A case is wanted, 12,000 a year, to cover the circuit board of a swivelling data module on a servo motor and to guide and hold its plug, in oil mist. Heights are from the motor's pad, the origin is the swivel axis and x points toward the plug: the base's rim lies at 11, under a bead of sealant, with a bar at 13 out to x 58, and M2.5 screws rise from it at (25, ±11.6), tips at 15, and (55.2, ±11.6), tips at 17.3; the board spans x −4 to 49.4, is 24.4 wide, with a notch on each side from x 21.5 to 28.5 that leaves 16.4 between them, and carries a socket 16.4 long, 15.8 wide and 13.2 high on height 24.6, its mouth at x 49.4. The plug enters an opening 21 x 19.3 centred at height 31, and its arms grip the outside, 25 wide, in square recesses 3.4 wide and 0.9 deep at x 60.7. A neighbouring plug leaves 16.5 from the swivel axis to the sides and back, and the top may reach 58. Four M3 screws hold the module's foot on the pad, 11.3 from the swivel axis both ways, and a driver must reach them from above, past the case as it is turned.

The case is a thin box open below, with an opening in front and recesses at its sides. I die-cast it in A380: one slide forms the plug's shroud and the ledge, and two pins form the latch recesses. Only threads are machined.

The sides are 15.2 from the middle and the rounded nose ends 16.3 behind the swivel, so the case can turn past the neighbouring plug, though closely. The nose is also narrower than the body, which leaves a notch on each side of it. The foot's screws lie 16.0 from the axis, and as the case is turned each comes to stand in a notch, about 2.9 clear of the walls, so a driver up to 5 thick reaches it.

Walls are 1.8, and 1.5 at the front rim, where the socket stands close behind. The roof ends at 44 and is 2 thick, which leaves 4.2 above the socket.

The shroud runs to x 64.6, with walls that thin to 1.3 above and below at its mouth. Behind each recess about 1.0 remains, so the recesses stay closed and let no oil in.

Two bosses run down from the roof for the middle screws, and a ledge from 13 to 18.8 takes the front pair. The middle threads are blind; the front pair run through the ledge, outside the sealed room.

The model, in CadQuery:

```python
"""Module case."""

import math
import cadquery as cq

DRAFT_OUT = 1
CASE_Z = 11
CASE_TOP = 44
CASE_HALF, CASE_FRONT, CASE_BACK, NOSE, NOSE_HALF, CASE_WALL = 15.2, 52, -6.5, -16.3, 9.5, 1.8
CASE_FRONT_WALL = 1.5  # at the rim; it leans in toward the roof and stays clear of the socket
LEDGE_END = 58
LEDGE_Z = 13
LEDGE_TOP = 18.8
SHROUD_END, SHROUD_Z, SHROUD_W, SHROUD_H, SHROUD_BLEND = 64.6, 31, 25, 22.5, 0.8
FRONT_CASE_SCREW, MID_CASE_SCREW = (55.2, 11.6), (25, 11.6)
THREADS = {2: (0.4, 1.6), 2.5: (0.45, 2.05), 3: (0.5, 2.5), 4: (0.7, 3.3), 5: (0.8, 4.2), 6: (1, 5), 8: (1.25, 6.8), 12: (1.75, 10.2)}
CASE_TAP = (2.5, 5.5, 7)
DRILL_POINT = 140


def both_sides(corners):
    return corners + [(p[0], -p[1], *p[2:]) for p in reversed(corners) if p[1]]


FRONT_CASE_SCREWS, MID_CASE_SCREWS = both_sides([FRONT_CASE_SCREW]), both_sides([MID_CASE_SCREW])


def rounded(corners):
    """Each corner as (start, middle, end) of its arc; a sharp corner gives the same point three times."""
    for k, p in enumerate(corners):
        here = cq.Vector(*p[:2])
        if len(p) < 3 or not p[2]:
            yield here, here, here
            continue
        back, ahead = ((cq.Vector(*corners[i % len(corners)][:2]) - here).normalized() for i in (k - 1, k + 1))
        half = back.getAngle(ahead) / 2
        leg = p[2] / math.tan(half)
        yield here + back * leg, here + (back + ahead).normalized() * (p[2] / math.sin(half) - p[2]), here + ahead * leg


def outline(corners, plane="XY", z=0):
    """A closed wire through corners, each rounded by its own radius."""
    arcs = list(rounded(corners))
    here = arcs[-1][2]
    wire = cq.Workplane(plane, origin=(0, 0, z)).moveTo(here.x, here.y)
    for start, middle, end in arcs:
        if start != here:
            wire = wire.lineTo(start.x, start.y)
        if start != end:
            wire = wire.threePointArc(middle, end)
        here = end
    return wire.close()


def inset(corners, by):
    """The same outline, with every side moved inward."""
    points = [cq.Vector(*p[:2]) for p in corners]
    way = math.copysign(1, sum(a.cross(b).z for a, b in zip(points, points[1:] + points[:1])))
    moved = []
    for p, before, here, after in zip(corners, points[-1:] + points, points, points[1:] + points[:1]):
        a, b = (here - before).normalized(), (after - here).normalized()
        shift = cq.Vector(0, 0, way).cross(a + b) * (by / (1 + a.dot(b)))
        radius = p[2] - by * math.copysign(1, way * a.cross(b).z) if len(p) > 2 and p[2] else 0
        moved.append((here.x + shift.x, here.y + shift.y, radius))
    return moved


def drafted(plan, start, end, draft, edge=0):
    """A plan of corners at height start, narrowing by the draft toward end, where its edge is rounded."""
    depth = abs(end - start)
    narrow = inset(plan, depth * math.tan(math.radians(draft)))
    wires = [outline(plan, z=start).val(), outline(narrow, z=start + depth).val()]
    prism = cq.Workplane(obj=cq.Solid.makeLoft(wires, True))
    if edge:
        prism = prism.faces(">Z").edges().fillet(edge)
    if end < start:
        prism = prism.mirror("XY", (0, 0, start))
    return prism.val()


def turned(profile):
    """A profile of (radius, z) corners, revolved about z."""
    return outline(profile, "XZ").revolve(360, (0, 0, 0), (0, 1, 0))


def drill_tip(d):
    return d / 2 / math.tan(math.radians(DRILL_POINT / 2))


def stepped_hole(d, depth, pilot, pilot_depth, lead=0.3):
    """A chamfered hole below z = 0 that ends in its pilot drill's point."""
    return turned([(0, 0), (d / 2 + lead, 0), (d / 2, -lead), (d / 2, -depth), (pilot / 2, -depth), (pilot / 2, -pilot_depth), (0, -pilot_depth - drill_tip(pilot))])


def tapped(size, depth, drilled):
    return stepped_hole(size, depth, THREADS[size][1], drilled, 0.1)


def case_outline(wall=0, front=CASE_FRONT, corner=1.4):
    """The module in plan: a box with a rounded nose, notched for a driver on the foot's screws."""
    half, nose = CASE_HALF - wall, NOSE_HALF - wall
    return both_sides([(front, half, corner), (CASE_BACK + wall, half, corner), (CASE_BACK + wall - 0.3, nose + 0.5, 2.5), (NOSE + 2.6 + 0.8 * wall, nose, corner + 0.2), (NOSE - 0.9 + wall, 0, 14 - wall)])


def shroud_outline(side=0, roof=0):
    w, h = SHROUD_W / 2 - side, SHROUD_H / 2 - roof
    return [(-w + 5, -h, 4), (w - 5, -h, 4), (w, -h + 5, 6), (w, h - 5, 8), (w - 1.6, h, 1), (-w + 1.6, h, 1), (-w, h - 5, 8), (-w, -h + 5, 6)]


SHROUD_PLANE = cq.Plane.named("YZ", (0, 0, SHROUD_Z))
LATCH_AT, LATCH_W, LATCH_DEPTH = (60.7, SHROUD_Z), 3.4, 0.9
CASE_PANEL = (22.5, 35, 11, 0.3)


def case_body():
    """The case's outside, without its shroud and ledge."""
    lean = (  # the nose leans in toward the top
        cq.Workplane("XZ")
        .moveTo(NOSE - 0.3, CASE_Z + 5)
        .threePointArc((NOSE + 0.5, CASE_TOP - 13), (NOSE + 2.5, CASE_TOP + 1))
        .lineTo(NOSE - 3, CASE_TOP + 1)
        .lineTo(NOSE - 3, CASE_Z + 5)
        .close()
        .extrude(CASE_HALF, both=True)
    )
    return cq.Workplane(obj=drafted(case_outline(), CASE_Z, CASE_TOP, DRAFT_OUT, 0.7)).cut(lean)


def case_room():
    room = cq.Workplane(obj=drafted(case_outline(CASE_WALL, CASE_FRONT - CASE_FRONT_WALL, 2), CASE_Z, CASE_TOP - 2, 1.4, 1))
    room = room.cut(outline([(NOSE, CASE_Z + 8), (NOSE + 4.6, CASE_TOP), (NOSE, CASE_TOP)], "XZ").extrude(CASE_HALF, both=True))
    x, y = MID_CASE_SCREW
    for side in (-1, 1):  # screw bosses, thickening toward the roof
        room = room.cut(drafted([(x - 3.4, side * (y - 3.3), 3.2), (x + 3.4, side * (y - 3.3), 3.2), (x + 3.4, side * (y + 6), 1.2), (x - 3.4, side * (y + 6), 1.2)], CASE_TOP, CASE_Z, 1.4))
    return room


def shroud_mouth():
    """The room for the plug, and the window in front of the socket."""
    plug = drafted(shroud_outline(2, 1.6), SHROUD_END, CASE_FRONT + 0.5, 2.5)
    window = drafted(both_sides([(7.4, 7, 1), (-7.4, 7, 1)]), CASE_FRONT + 0.5, CASE_FRONT - 3.5, 3)
    place = cq.Location(SHROUD_PLANE)
    return cq.Workplane(obj=plug.moved(place)).union(window.moved(place))


def latch_recess(side):
    half = LATCH_W / 2
    recess = drafted(both_sides([(half, half, 0.5), (-half, half, 0.5)]), SHROUD_W / 2, SHROUD_W / 2 - 0.25 - LATCH_DEPTH, DRAFT_OUT)
    return recess.moved(cq.Location((LATCH_AT[0], 0, LATCH_AT[1]), (1, 0, 0), -90 * side))


def module_case_casting():
    shroud = drafted(shroud_outline(), CASE_FRONT - 1.2, SHROUD_END, 1.4)
    case = case_body().union(shroud.moved(cq.Location(SHROUD_PLANE)))
    front = case.faces().filter(lambda face: face.innerWires()).val()
    case = case.newObject(front.innerWires()[0].Edges()).fillet(SHROUD_BLEND)
    ledge = both_sides([(LEDGE_END, CASE_HALF - 0.6, 2.5), (CASE_FRONT - 1.5, CASE_HALF - 0.3)])
    case = case.union(outline(ledge, z=LEDGE_Z).extrude(LEDGE_TOP - LEDGE_Z))
    case = case.cut(outline([(CASE_FRONT, LEDGE_TOP), (LEDGE_END + 1, LEDGE_TOP - 0.3), (LEDGE_END + 1, LEDGE_TOP + 0.1)], "XZ").extrude(CASE_HALF, both=True))
    case = case.cut(case_room()).cut(shroud_mouth())
    for side in (-1, 1):
        case = case.cut(latch_recess(side))
    x, long, wide, deep = CASE_PANEL
    return case.cut(drafted(both_sides([(x + long / 2, wide / 2, 0.6), (x - long / 2, wide / 2, 0.6)]), CASE_TOP, CASE_TOP - deep, 20))


case = module_case_casting()
for p in MID_CASE_SCREWS:
    case = case.cut(tapped(*CASE_TAP).rotate((0, 0, 0), (1, 0, 0), 180).translate((*p, CASE_Z)))
case = case.cut(
    cq.Workplane("XY", origin=(0, 0, LEDGE_Z - 0.1))
    .pushPoints(FRONT_CASE_SCREWS)
    .circle(2.5 / 2)
    .extrude(LEDGE_TOP - LEDGE_Z + 0.2)
)

result = case
```
